- Last gear and output shaft of a servo: 2.94 N m at stall, with 147 N sideways on the horn.
- Datum: the shaft's axis, z 0 at the case joint.
- Two 6 mm bore bearings, 3.5 wide, feet at z -5.35 and 8.8.
- An O-ring in the cover, 6 x 0.8 mm, seals on the shaft between z 12.3 and 13.3.
- Driven 3:1 by an 11-tooth pinion, module 0.5, 20°, shift +0.5, 11 mm away, teeth from z 1.9 to 6.45.
- Horn: 25-tooth spline, 5.9 mm, up to z 17.6; M3 screw, 6 mm of thread.
- Gears of 14.7 mm turn 11 mm away at z -1.6 to -0.4 and z 6.4 to 8.7.
- Aluminium stop faces, radius 6.6 to 7.4, z -1.7 to 1.7, in a track of 7.5 radius, meet it at 94° either side of mid travel.
- A plastic sensor coupling, 4.5 x 2.9 x 2 mm with round ends, sits in its foot, 0.1 tight endways.
- Greased; 50,000 a year.

Shaft, wheel, spline, socket and stop in one piece leave no joint to slip at 2.94 N m. Turning and milling all that from bar is slow at 50,000 a year, so the blank is metal-injection-moulded in 420 stainless. It is then tapped, hobbed, hardened to 54 HRC and ground on the bearing journals and under the seal.

The wheel has 33 teeth and a 4 mm face, for 2.94 / 0.00825 = 356 N. The neck is 7 mm across: the neighbouring gears leave a radius of 3.65 mm, and its ends form the bearings' shoulders. The upper one stands 0.15 mm short, so the bearings are never clamped.

A 2.5 mm hollow from below and a dish under the wheel keep the walls even for sintering. The stop is a rib 2 mm wide that reaches 7.3 mm from the axis, with 0.5 mm root fillets. At the spline's root, round the M3 thread, torsion is about 110 MPa.

The part in CadQuery (millimetres):

```python
"""Output gear."""

import cadquery as cq
from math import acos, cos, pi, radians, sin, sqrt, tan

lead_in = 0.3

module, teeth, shift = 0.5, 33, -0.5
topping = 0.1  # taken off the tip diameter
backlash = 0.01
tip_d = round(module * (teeth + 2 + 2 * shift) - topping, 2)
pressure_angle = 20
tooth_chamfer = 0.15
spline_teeth, spline_d, spline_root_d, spline_land = 25, 5.9, 5.3, 0.08  # 25T servo spline
spline_z, spline_top, spline_chamfer = 13.3, 17.6, 0.45
horn_thread, horn_pitch, horn_depth, horn_drill_depth = 3, 0.5, 6, 7.5  # M3 horn screw
bearing_bore = 6
bearing_w = 3.5
lower_bearing_z, upper_bearing_z = -5.35, 8.8  # in the case, under the lower neighbouring gear, and in the cover
journal_d = bearing_bore - 0.01  # the inner rings slide (g6) on the shaft
neck_foot, shaft_foot = lower_bearing_z + bearing_w, lower_bearing_z + 0.1
neck_top = upper_bearing_z - 0.15  # end float under the upper bearing, so that the cover never clamps the balls
neck_d, neck_r, output_wheel_z, output_face = 7, 0.3, 1.95, 4  # the neck's ends are the inner rings' shoulders
dish_d, dish_depth, hollow_d, hollow_top = 12, 1.8, 2.5, 6  # they keep the walls even
socket_w, socket_l, socket_depth = 3, 4.4, 2  # for the sensor coupling
stop_w, stop_r, stop_z, stop_root_r = 2, 7.3, -1.45, 0.5
wheel_top, dish_top = output_wheel_z + output_face, output_wheel_z + dish_depth
c = tooth_chamfer


def turned(points):
    """A turned piece, from (diameter, z) points."""
    section = cq.Workplane("XZ").polyline([(d / 2, z) for d, z in points]).close()
    return section.revolve(360, (0, 0, 0), (0, 1, 0))


def tooth_gaps():
    """The gaps of an involute gear that has a tooth on +x."""
    alpha, pitch_r = radians(pressure_angle), module * teeth / 2
    base_r, root_r = pitch_r * cos(alpha), pitch_r - module * (1.25 - shift)
    foot_r, outer_r = root_r + 0.1 * module, tip_d / 2 + 0.02 * module
    gap = module * (pi / 2 - 2 * shift * tan(alpha)) + backlash

    def flank(r, side):
        roll = acos(min(base_r / r, 1))
        angle = gap / (2 * pitch_r) + tan(roll) - roll - tan(alpha) + alpha
        return r * cos(angle), side * r * sin(angle)

    radii = [base_r + (outer_r - base_r) * (k / 5) ** 1.5 for k in range(6)]
    one = (
        cq.Workplane("XY")
        .moveTo(*flank(foot_r, 1))
        .lineTo(*flank(radii[0], 1))
        .spline([flank(r, 1) for r in radii[1:]], includeCurrent=True)
        .lineTo(outer_r + module, 0)
        .lineTo(*flank(radii[-1], -1))
        .spline([flank(r, -1) for r in radii[-2::-1]], includeCurrent=True)
        .lineTo(*flank(foot_r, -1))
        .threePointArc((root_r, 0), flank(foot_r, 1))
        .close()
        .extrude(output_face)
        .val()
    )
    return (
        cq.Workplane("XY", origin=(0, 0, output_wheel_z))
        .polarArray(0, 180 / teeth, 360, teeth)
        .eachpoint(lambda loc: one.moved(loc), True)
    )


def stop_rib():
    """The rib, from the floor of the wheel's dish; it points to -x at mid travel."""
    corner_x = -sqrt(stop_r**2 - (stop_w / 2) ** 2)
    return (
        cq.Workplane("XY", origin=(0, 0, dish_top))
        .moveTo(-hollow_d, stop_w / 2)
        .lineTo(corner_x, stop_w / 2)
        .threePointArc((-stop_r, 0), (corner_x, -stop_w / 2))
        .lineTo(-hollow_d, -stop_w / 2)
        .close()
        .extrude(stop_z - dish_top)
    )


def spline_corners():
    """The spline's outline: a land at each tip and each root, straight flanks between them."""
    corners = []
    for k in range(2 * spline_teeth):
        d = spline_root_d if k % 2 else spline_d
        for angle in (k * pi / spline_teeth + side * spline_land / d for side in (-1, 1)):
            corners.append((d / 2 * cos(angle), d / 2 * sin(angle)))
    return corners


gear = turned([
    (0, hollow_top), (hollow_d, hollow_top), (hollow_d, shaft_foot), (journal_d - 2 * lead_in, shaft_foot), (journal_d, shaft_foot + lead_in),
    (journal_d, neck_foot), (neck_d, neck_foot), (neck_d, dish_top), (dish_d - 2 * lead_in, dish_top), (dish_d, output_wheel_z), (tip_d - 2 * c, output_wheel_z),
    (tip_d, output_wheel_z + c), (tip_d, wheel_top - c), (tip_d - 2 * c, wheel_top), (neck_d, wheel_top), (neck_d, neck_top),
    (journal_d, neck_top), (journal_d, spline_top - spline_chamfer - (journal_d - spline_d) / 2),
    (spline_d - 2 * spline_chamfer, spline_top), (0, spline_top)])
gear = (
    gear.edges("%CIRCLE")
    .filter(lambda e: abs(e.Center().z - wheel_top) < 1e-3 and e.radius() < neck_d / 2 + 0.1)
    .fillet(neck_r)
)
gear = gear.cut(tooth_gaps())

spline_gaps = (
    cq.Workplane("XY", origin=(0, 0, spline_z))
    .circle(spline_d)
    .polyline(spline_corners())
    .close()
    .extrude(spline_top - spline_z)
)
gear = gear.cut(spline_gaps)
gear = (
    gear.faces(">Z")
    .workplane(origin=(0, 0, spline_top))
    .cskHole(horn_thread, horn_thread + 2 * c, 90, horn_depth)
    .faces(">Z")
    .workplane(origin=(0, 0, spline_top))
    .hole(horn_thread - horn_pitch, horn_drill_depth)
)

socket = cq.Workplane("XY", origin=(0, 0, shaft_foot)).slot2D(socket_l, socket_w).extrude(socket_depth)
gear = gear.cut(socket).union(stop_rib())
gear = (
    gear.edges("|Z")
    .filter(lambda e: -neck_d / 2 < e.Center().x < -journal_d / 2 and abs(e.Center().y) < stop_w)
    .fillet(stop_root_r)
)
gear = gear.edges().filter(lambda e: abs(e.Center().z - dish_top) < 1e-3).fillet(stop_root_r)

result = gear
```
